- Lower half of a 10 kg plug-in battery module's case; 8,000 a year, indoors.
- Millimetres; x from the inboard side, y from the front, z from the underside.
- Lid: 209×557 outside, 1 thick. Side screws M3, z 12.2, y 40 to 512 every 59, and 549.5.
- Bay keeper to pass: out to x 9.8, z 4.5. Latch bolt, 1.5 thick, drops at x 7.75, y 10 to 26.
- Cross walls: M3 from below, x 36/180, y 9/487.5/549.5. In a shock the middle wall's 1 mm foot pushes rearward at y 493.5 with 5.7 kN.
- Fuse plug, flush from below at (102.2, 39.8): plate 79.6×19.6×1.5, body 54.6×17.2, M3 at x ±34.5.
- M4: contactor (33.5, 362/418), earth (47, 508).
- M3 board supports: (22/43, 95/255), (92.5/165.5, 513), (62, 539), (197.5, 538).
- Resistor rivets, 3 mm: (24.6, 295.9), (44.4, 314.2).
- Looms along x 23–37 and the inboard wall.

Cells, cross walls and electronics stand on this part, and 8,000 a year pay for a progressive die. So the 1 mm galvanised sheet gets its side threads, tie points and stops in the press.

The section is a shallow trough, 207 mm wide, that fits inside the lid. Its inboard edge steps up 5 mm out to x 12, which clears the 4.5 mm keeper. A module put in the wrong way up would hit it. A 2.3 mm slot in the step lets the bolt through.

Ten tapped collars a side take the lid's screws. Twelve lanced bridges hold cable ties.

Three more bridges, 8 mm wide and only 1.2 mm high, stand 0.1 mm behind the middle wall's foot. If their six sloping legs took the whole shock, that would be 5,700 N / (6 x 8 x 0.7 mm) = 170 MPa in shear, against roughly 220 MPa.

The fuse plug's recess is 1.6 mm deep, so its 1.5 mm plate doesn't scrape on the bay's floor. The window in it is 55 x 17.6 mm.

The part in build123d (millimetres):

```python
"""Tray. x and y are the brief's, but z = 0 is the module's half height: the underside lies at z = -31.2."""

import math
from build123d import *

LEFT = (-1, 0, 0)
RIGHT = (1, 0, 0)
REAR = (0, 1, 0)
DOWN = (0, 0, -1)
UP = (0, 0, 1)
SIDES = (1, -1)
FLANGE = 13.5
KEEPER_Y = (0.3, 9.5)
MODULE_W, MODULE_H, MODULE_L = 209, 62.4, 557
CASE = 1
TOP = MODULE_H / 2
INSIDE = TOP - CASE
REBATE_W, REBATE_H = 12, 5  # passes over the keeper, so a module enters one way up only
TRAY_EDGE_Z, CASE_SCREW_Z = -9, -19
CASE_SCREW_YS = [40 + 59 * k for k in range(9)]
FRONT_WALL_Y = 28
MIDDLE_WALL_Y = 480
WALL_STOP_XS, WALL_STOP_SIZE, WALL_STOP_PLAY = (59, 126, 193), (18, 8, 1.2), 0.1  # low bridges in the floor, behind the middle wall's foot
SLIDER_T = 1.5
SLIDER_X = (7, 32)
BOLT_X = SLIDER_X[0] + SLIDER_T / 2
BOLT_Y = (KEEPER_Y[1] + 0.5, 26)
CELL_L = 65.5
CELL_PITCH = 28
BLOCK_CELLS = 28
CELL_RISE = CELL_PITCH * math.sin(math.radians(60)) / 2
CELL_POINTS = [((k - (BLOCK_CELLS - 1) / 2) * CELL_PITCH / 2, CELL_RISE if k % 2 else -CELL_RISE) for k in range(BLOCK_CELLS)]
HOLDER_T = 1.8
BLOCK_GAP = 7
BLOCK_W = CELL_L + 2 * HOLDER_T
BLOCK_PITCH = BLOCK_W + BLOCK_GAP
BLOCK_XS = [53.3 + BLOCK_PITCH * k for k in range(2)]
BLOCK_Y = (FRONT_WALL_Y + MIDDLE_WALL_Y) / 2
STRAP_T = 0.8
STRAP_REACH = 24
STRAP_HOLE = 9
CLIP_T = 0.8
RECESS = (80, 20)
RECESS_R = 3
RECESS_H = 1.6
SERVICE_WINDOW = (55, 17.6)
SERVICE_SCREW_X = 34.5
SERVICE_PLATE_T = 1.5
SERVICE_SEAT_Z = CELL_RISE - TOP + RECESS_H
SERVICE_FACE_Z = SERVICE_SEAT_Z - SERVICE_PLATE_T
LANE_X, TRAY_EARTH_AT = 33.5, (47, 508)
CONTACTOR_Y = 390
CONTACTOR_FEET = 56
BOARD_STANDOFF = 30
BOARD_X, BOARD_Y, BOARD_Z, BOARD_SIZE = 56, 484, BOARD_STANDOFF - TOP, (146, 68)  # places on it count from this corner
MONITORS = 4
MONITOR_W = BOARD_SIZE[0] / MONITORS
MONITOR_XS = [BOARD_SIZE[0] - (k + 1) * MONITOR_W for k in range(MONITORS)]  # inboard edges of the board's four monitoring circuits, from the outboard one on
BOARD_HOLES = [(MONITOR_XS[0], 29), (MONITOR_XS[2], 29), (6, 55), (141.5, 54)]
SUPPLY_AT = (27, 175)
SUPPLY_STANDOFF = 16
SUPPLY_HOLES = [(x, y) for x in (-5, 16) for y in (-80, 80)]
RESISTOR_AT = (34.5, 305)
RESISTOR_HOLES = (19.8, 18.3)
RESISTOR_HOLE_D = 3.3
SIGNAL_LANE_X, SWITCH_LANE_X, TAP_LANE_X, FRONT_TIE_Y = 28.5, 36.5, 23, 47
SWITCH_TIE_YS, LINK_TIES, TAP_TIES = (FRONT_TIE_Y, 148, 250), ((SIGNAL_LANE_X, 104), (TAP_LANE_X, 200)), ((30, 448), (TAP_LANE_X, 340), (TAP_LANE_X, 275))
SIDE_TIE_YS, SIDE_TIE_Z = [(a + b) / 2 for a, b in zip(CASE_SCREW_YS[4:7], CASE_SCREW_YS[5:])], -14  # between the lid's screws, and over their tips
SINK_D = 4.7
SINK_HOLE_D = 3.4
CLINCH_NUTS = {3: (4.2, 6.3, 1.5), 4: (5.4, 7.9, 2)}
STANDOFF_D = 4.2
COLLAR_H = {2: 0.8, 3: 1.1}  # by thread size
BRIDGE_L, BRIDGE_W, BRIDGE_H = 18, 4, 3  # for cable ties 2.5 wide
WALL_SCREW_YS = (9, MIDDLE_WALL_Y + 7.5, MODULE_L - 7.5)
FLOOR_SCREW_XS = (36, 180)


def spot(x, y, z, out, along=None):
    """A place whose z axis points out of a face, toward the head of a fastener."""
    return Plane((x, y, z), along or (REAR if out[0] else RIGHT), out).location


def lifted(spots, height):
    return [p * Pos(0, 0, height) for p in spots]


def far_side(spots, grip):
    return [p * Pos(0, 0, -grip) * Rot(180, 0, 0) for p in spots]


def middle(pair):
    return (pair[0] + pair[1]) / 2


def span(pair):
    return pair[1] - pair[0]


def about(centre, size):
    return (centre - size / 2, centre + size / 2)


def on_module_sides(points):
    return [spot(x, y, z, out) for x, out in ((0, LEFT), (MODULE_W, RIGHT)) for y, z in points]


TRAY_LID_SCREWS = on_module_sides([(y, CASE_SCREW_Z) for y in (*CASE_SCREW_YS, WALL_SCREW_YS[2])])
FRONT_FLOOR_SCREWS, MIDDLE_FLOOR_SCREWS, REAR_FLOOR_SCREWS = ([spot(x, y, -TOP, DOWN) for x in FLOOR_SCREW_XS] for y in WALL_SCREW_YS)
FLOOR_SCREWS = FRONT_FLOOR_SCREWS + MIDDLE_FLOOR_SCREWS + REAR_FLOOR_SCREWS
STRAP_FACE = CELL_POINTS[-1][0] + STRAP_REACH + STRAP_T
STRAP_BOLTS = [spot(x + HOLDER_T + STRAP_HOLE, BLOCK_Y + s * STRAP_FACE, s * CELL_RISE, (0, s, 0), LEFT) for s in (-1, 1) for x in BLOCK_XS]
FUSE = Pos(STRAP_BOLTS[0].position) * Pos(BLOCK_PITCH / 2, -CLIP_T / 2)
SERVICE_HOLES = [spot(s * SERVICE_SCREW_X, 0, SERVICE_FACE_Z, DOWN) for s in SIDES]
SERVICE_NUTS = far_side([FUSE * p for p in SERVICE_HOLES], SERVICE_PLATE_T + CASE)
CONTACTOR = Pos(LANE_X, CONTACTOR_Y, -INSIDE)
CONTACTOR_HOLES = [Pos(0, s * CONTACTOR_FEET / 2) for s in SIDES]
RESISTOR = Pos(*RESISTOR_AT, -INSIDE)
RESISTOR_FIXINGS = [Pos(s * RESISTOR_HOLES[0] / 2, s * RESISTOR_HOLES[1] / 2) for s in SIDES]
RESISTOR_RIVETS = far_side([RESISTOR * p for p in RESISTOR_FIXINGS], CASE)
FRONT_BRIDGES, SWITCH_BRIDGES, LINK_BRIDGES, TAP_BRIDGES = ([spot(x, y, -INSIDE, UP, REAR) for x, y in ties] for ties in (
    [(SIGNAL_LANE_X, FRONT_TIE_Y)], [(SWITCH_LANE_X, y) for y in SWITCH_TIE_YS], LINK_TIES, TAP_TIES))
SIDE_BRIDGES = [spot(2 * CASE, y, SIDE_TIE_Z, RIGHT) for y in SIDE_TIE_YS]
TRAY_BRIDGES = FRONT_BRIDGES + SWITCH_BRIDGES + LINK_BRIDGES + TAP_BRIDGES + SIDE_BRIDGES
WALL_STOPS = [spot(x, MIDDLE_WALL_Y + FLANGE + WALL_STOP_PLAY + WALL_STOP_SIZE[1] / 2, -INSIDE, UP) for x in WALL_STOP_XS]
TRAY_EARTH = spot(*TRAY_EARTH_AT, -INSIDE, UP, LEFT)
TRAY_STUDS = lifted([CONTACTOR * p for p in CONTACTOR_HOLES] + [TRAY_EARTH], -CASE)
BOARD = Pos(BOARD_X, BOARD_Y, BOARD_Z)
BOARD_STANDOFFS = [BOARD * Pos(x, y, -BOARD_STANDOFF) for x, y in BOARD_HOLES]
SUPPLY = Pos(*SUPPLY_AT, SUPPLY_STANDOFF - TOP)
SUPPLY_STANDOFFS = [SUPPLY * Pos(x, y, -SUPPLY_STANDOFF) for x, y in SUPPLY_HOLES]


def block(xs, ys, zs, mode=Mode.ADD):
    with Locations((middle(xs), middle(ys), middle(zs))):
        Box(abs(span(xs)), abs(span(ys)), abs(span(zs)), mode=mode)


def rounds(spots, d, z0, z1, end_d=None, mode=Mode.ADD):
    """A cylinder at each spot from z0 up to z1 on its axis, or a cone from d to end_d."""
    with Locations(*lifted(spots, (z0 + z1) / 2)):
        if end_d is None:
            Cylinder(d / 2, z1 - z0, mode=mode)
        else:
            Cone(d / 2, end_d / 2, z1 - z0, mode=mode)


def bores(spots, d, z0, z1, end_d=None):
    rounds(spots, d, z0, z1, end_d, Mode.SUBTRACT)


def countersinks(spots, t, hole=SINK_HOLE_D, sink=SINK_D):
    bores(spots, hole, -t, 0)
    bores(spots, hole, (hole - sink) / 2, 0, sink)


def collars(spots, under, t, d=3):
    """Extruded and tapped collars, in a sheet that lies so far under the spots."""
    rounds(spots, d + t, -under - t - COLLAR_H[d], -under - t)
    bores(spots, d, -under - t - COLLAR_H[d], -under)


def facing_front(y):
    """A sketch plane in x and z."""
    return Plane.XZ.offset(-y)


def fold(plane, path, t, length, *radii):
    """Bent sheet: path is one face of its section, and the metal lies to the left of it. radii: inside each bend, if not t."""
    near = [Vector(p) for p in path]
    lefts = [(b - a).normalized().rotate(Axis.Z, 90) for a, b in zip(near, near[1:])]
    far = [p + (a + b) * t / (1 + a.dot(b)) for p, a, b in zip(near, lefts[:1] + lefts, lefts + lefts[-1:])]
    with BuildSketch(plane) as section:
        Polygon(*near, *far[::-1], align=None)
        for corners, a, b, inner in zip(zip(near[1:], far[1:]), lefts, lefts[1:], radii or [t] * len(path)):
            for corner, r in zip(corners, (inner + t, inner) if a.cross(b).Z > 0 else (inner, inner + t)):
                fillet(section.vertices().sort_by_distance(corner)[0], r)
    extrude(section.sketch, length, dir=plane.z_dir)


def panes(plane, boxes, radius=0):
    """Rectangles, each given by its two ranges."""
    with BuildSketch(plane) as sketch:
        for us, vs in boxes:
            with Locations((middle(us), middle(vs))):
                if radius:
                    RectangleRounded(abs(span(us)), abs(span(vs)), radius)
                else:
                    Rectangle(abs(span(us)), abs(span(vs)))
    return sketch.sketch


def emboss(plane, length, width, radius, height, t):
    """A pressed form with walls at 45 degrees; plane is the face that it rises from."""
    for drop, mode in ((0, Mode.ADD), (t, Mode.SUBTRACT)):
        foot = panes(plane.offset(-drop), [(about(0, length + 2 * height), about(0, width + 2 * height))], radius + height)
        extrude(foot, height, taper=45, mode=mode)


def bridges(spots, t, length=BRIDGE_L, width=BRIDGE_W, height=BRIDGE_H):
    """Straps lanced up from the sheet: a cable tie goes under one, or its cut edge is a stop."""
    with BuildPart(mode=Mode.PRIVATE) as strap:
        half = length / 2
        arch = [(-half, 0), (height - half, height), (half - height, height), (half, 0)]
        with BuildSketch(Plane.XZ):
            Polygon(*((x, z - t) for x, z in arch), *arch[::-1], align=None)
        extrude(amount=width / 2, both=True)
    with Locations(*spots):
        block(about(0, length), about(0, width), (-t, 0), Mode.SUBTRACT)
        add(strap.part)


with BuildPart() as tray:
    roof, outboard = REBATE_H - TOP, MODULE_W - CASE
    section = [(CASE, TRAY_EDGE_Z), (CASE, roof), (REBATE_W, roof), (REBATE_W + REBATE_H, -TOP), (outboard, -TOP), (outboard, TRAY_EDGE_Z)]
    fold(facing_front(MODULE_L), section, CASE, MODULE_L)
    block(about(BOLT_X, SLIDER_T + 0.8), (0, BOLT_Y[1] + 0.5), (roof, roof + CASE), Mode.SUBTRACT)  # the bolt's slot
    collars(TRAY_LID_SCREWS, CASE, CASE)
    countersinks(FLOOR_SCREWS, CASE)
    countersinks(RESISTOR_RIVETS, CASE, RESISTOR_HOLE_D)
    bores(TRAY_STUDS, 4, 0, CASE)
    bores(BOARD_STANDOFFS + SUPPLY_STANDOFFS, STANDOFF_D, 0, CASE)
    bridges(TRAY_BRIDGES, CASE)
    bridges(WALL_STOPS, CASE, *WALL_STOP_SIZE)  # they take the cell blocks' thrust when the module runs home
    under_fuse = Plane(FUSE).offset(CELL_RISE - INSIDE)
    emboss(under_fuse, *RECESS, RECESS_R, RECESS_H, CASE)  # the service plug lies flush in it
    extrude(panes(under_fuse, [[about(0, side) for side in SERVICE_WINDOW]], 1), RECESS_H, mode=Mode.SUBTRACT)
    bores(SERVICE_NUTS, CLINCH_NUTS[3][0], -CASE, 0)

result = tray.part
```
